The rover's battery packs come out downwards, through the floor. Each pack should ride on its own door, so that one person lowers both together.

From the opening's centre, x along the rover:
- Opening: 308 by 238 in a 6.35 aluminium floor. The next pack's opening is centred 330 further along x.
- Pack: 300 by 230, 15 kg, with M6 inserts in its underside at (±120, ±85).
- A foam seal lies between door and floor, about 1 mm thick when squeezed.

The floor can be tapped wherever there is metal. Allow for 5 g when the rover drops off a ledge. Stones may scrape the underside, and water drips everywhere. Our deburring barrel takes pieces up to 300 mm. Four doors a year.

Two openings 330 apart leave little floor between them, so the door can lap its opening by only 7 at the short ends. It is 322 long, which leaves 8 to its neighbour. Along the long sides there is room: 278 wide gives a 20 mm lap, and there six M6 screws sit at x = 0 and ±130, y = ±129.

The pack is bolted on at y = ±85, 44 inside the screw lines. At 5 g each line carries 368 N, so the door bends with 368 × 44 = 16 N m. A 4.76 plate, 322 long, sees 13 MPa. The thickness is there for stones, and to press the foam at the short ends, where no screw sits between the corners.

It is 6061-T6, cut flat by laser with ten 6.6 holes and 8 mm corners. It is too long for the barrel, so the mill breaks its edges.

The model, in build123d:

```python
"""Battery door."""

from build123d import *

PLATE = 4.76
CLEAR = {3: 3.4, 4: 4.5, 5: 5.5, 6: 6.6, 8: 9, 10: 11, 12: 13}
BATTERY = (300, 230, 165)
BATTERY_SCREWS = [(x, y) for x in (-120, 120) for y in (-85, 85)]
DOOR = (BATTERY[0] + 22, BATTERY[1] + 48)  # each pack comes down through the floor on its door
DOOR_SCREWS = [(x, s * (DOOR[1] / 2 - 10)) for x in (-130, 0, 130) for s in (-1, 1)]


def pierce(points, d):
    with Locations(*points):
        Circle(d / 2, mode=Mode.SUBTRACT)


with BuildPart() as door:
    with BuildSketch():
        RectangleRounded(*DOOR, 8)
        pierce(DOOR_SCREWS + BATTERY_SCREWS, CLEAR[6])
    extrude(amount=PLATE)

result = door.part
```
